A centrifuge's rotor must sit centred on the motor's shaft and still lift off for cleaning. This part stays on the shaft and receives the rotor. Heights in mm count upward from the shaft's end.

- Shaft: 20.04 across, with a 6 mm cross hole at -10. Below it the motor's 30 mm nose, which holds the shaft seal, ends at -43. Drips must not fall on it.
- Rotor bore: tapers 1 in 5 on diameter, from 39.2 at -14 to 26.8 at +48.
- A 6 mm driver pin, 60 long, lies in a groove across the rotor's underside, from -14 to -6.
- A nut, M16 x 1.5, bears on the rotor at +48 and is tightened with 5 N·m.
- Rotor and loaded buckets weigh 20 kg and turn at 4,600 rpm. Drive torque is 5 N·m.
- One per machine, 1,200 a year.

Shaft bore, taper and thread must share one axis, or the rotor runs out of true. I turn all three on one piece of tempered 42CrMo4 bar.

The taper matches the rotor's 1 in 5 and runs from 36 mm to 27.6 mm over a length of 42 mm. It ends 4 mm below the nut's seat, so the nut always presses on the rotor and never on the cone. Below the taper the body stays 36 mm across while the rotor's bore widens, so the two touch only on the taper.

The 20 mm bore is 42 mm deep and shrinks onto the shaft with 0.04 mm of interference. The body's foot ends 1 mm above the motor's nose and overhangs it by 3 mm all round, like a roof over the seal.

A 6 mm cross hole lines up with the shaft's. The driver passes through both and carries at most 5,000 / 36 = 139 N at each end.

A 13.6 mm relief under the thread lets the tool run out. Tightening pulls it with 5 / (0.2 x 0.016) = 1,560 N, or 11 MPa.

The model, in CadQuery:

```python
"""Drive cone. The shaft's end, from which the brief counts heights, is at z = 248 here."""

import cadquery as cq

SHAFT_D = 20
CONE_FOOT, CONE_Z, CONE_TOP, CONE_D, TAPER, CONE_BORE = 206, 250, 292, 36, 1 / 5, 42
STUD_D = 16
STUD_TOP = 314
DRIVER_Z = 238
DRIVER_D = 6


def cone_r(z):
    return (CONE_D - (z - CONE_Z) * TAPER) / 2


r, seat = STUD_D / 2, CONE_FOOT + CONE_BORE
cone = (
    cq.Workplane("XZ")
    .polyline([
        (SHAFT_D / 2, CONE_FOOT + 1),
        (SHAFT_D / 2 + 0.5, CONE_FOOT),
        (CONE_D / 2, CONE_FOOT),
        (CONE_D / 2, CONE_Z),
        (cone_r(CONE_TOP), CONE_TOP),
        (r - 1.2, CONE_TOP),
        (r - 1.2, CONE_TOP + 3),
        (r, CONE_TOP + 3),
        (r, STUD_TOP - 1),
        (r - 1, STUD_TOP),
        (0, STUD_TOP),
        (0, seat),
        (SHAFT_D / 2, seat),
    ])
    .close()
    .revolve(360, (0, 0), (0, 1))
)
driver = (
    cq.Workplane("YZ", origin=(-CONE_D, 0, DRIVER_Z))
    .circle(DRIVER_D / 2)
    .extrude(2 * CONE_D)
)

result = cone.cut(driver)
```
